Design the pivot for a tipping stop lever on a robot's iron base. The base has a horizontal hole, 30 H7 and 38 mm long, in a flat boss. The boss face is the datum. The lever is 25 mm thick with a 36 mm bore. It must tip freely through 49° and must not come off.

The lever moves only when the robot turns past the rear. In a crash it loads the pivot with about 35 kN across the axis, 13 mm in front of the boss face. Once the robot stands on its floor, nobody can reach the hole's rear end. The place is dusty and gets no regular grease. Quantity: 1,000 a year.

Nobody could retighten a nut behind the hole, so the pin holds by a press fit: a shank 30.05 mm in diameter and 38 mm long. In front of the boss a journal of 35.7 mm leaves 0.3 mm in the lever's bore. It is 26 mm long, so the lever has 1 mm of end play and can't be clamped when the pin is driven home against the journal's shoulder. A head of 48 mm, 7 mm thick, keeps the lever on.

The crash load bends the shank at the boss face with 35 kN × 13 mm = 455 N m, about 170 MPa on 30 mm. 42CrMo4 bears that with a good margin. All diameters lie on one axis, so the pin is turned from bar and then blackened.

CAD program (CadQuery, mm):

```python
"""Rocker pin."""

import cadquery as cq

SHRINK = 0.05
BREAK = 0.5  # lead-in of turned edges
FLOAT = 1  # end play of a bearing or shaft that must not be boxed in
ROCKER_T = 25
ROCKER_BORE = 36
ROCKER_SHANK = (30, 38)

shank = (
    cq.Workplane("XY")
    .circle((ROCKER_SHANK[0] + SHRINK) / 2)
    .extrude(-ROCKER_SHANK[1])
    .faces("<Z")
    .edges()
    .chamfer(BREAK)
)
journal = (
    cq.Workplane("XY")
    .circle((ROCKER_BORE - 0.3) / 2)
    .extrude(ROCKER_T + FLOAT)
    .faces("<Z")
    .edges()
    .chamfer(BREAK)
)
head = (
    cq.Workplane("XY", origin=(0, 0, ROCKER_T + FLOAT))
    .circle(48 / 2)
    .extrude(8 - FLOAT)
    .edges("%CIRCLE")
    .chamfer(BREAK)
)

result = shank.union(journal).union(head)
```
